A service opening in the side of a robot's pedestal needs a cover. Behind it are a battery that is changed yearly, a circuit board and its plugs; the cover keeps fingers and dust away from them.

From the opening's centre: the window is 140 x 68 mm with 8 mm corners, in a flat painted wall 3 mm thick. M3 threads run through the wall at x = ±75, y = ±35. The flat is 188 mm wide, and reaches 48 mm down and 49 mm up.

It carries no load beyond a hand's push. A dealer opens it with a hex key while the robot stays bolted to its table. Dry indoor use; 100 a year.

With no load and a flat seat, this is a plain laser-cut plate. I choose 5052-H32, 2 mm thick, with no bends.

The outline is 160 x 86 mm with 4 mm corners. It laps the wall by 10 mm at each end and 9 mm above and below, so the window's edge is covered all round, and it stays well inside the flat.

Four 3.4 mm holes match the wall's threads and leave 3.3 mm of metal to the ends of the plate. Screw heads rest on the outer face, because 2 mm is too thin to sink them. There is no hinge or catch: for a cover opened about once a year, four screws are enough. The plate is symmetrical, so it can't be fitted the wrong way round.

CAD program (CadQuery, mm):

```python
"""Pedestal hatch."""

import cadquery as cq

HATCH = (160, 86, 2)
HATCH_HOLES = (150, 70)

CLEARANCE = {3: 3.4, 4: 4.5, 5: 5.5, 6: 6.6}

size = HATCH
holes = HATCH_HOLES

hatch = (
    cq.Workplane("XY")
    .box(*size, centered=(True, True, False))
    .edges("|Z")
    .fillet(4)
    .faces(">Z")
    .workplane(origin=(0, 0, size[2]))
    .rarray(*holes, 2, 2)
    .hole(CLEARANCE[3])
)

result = hatch
```
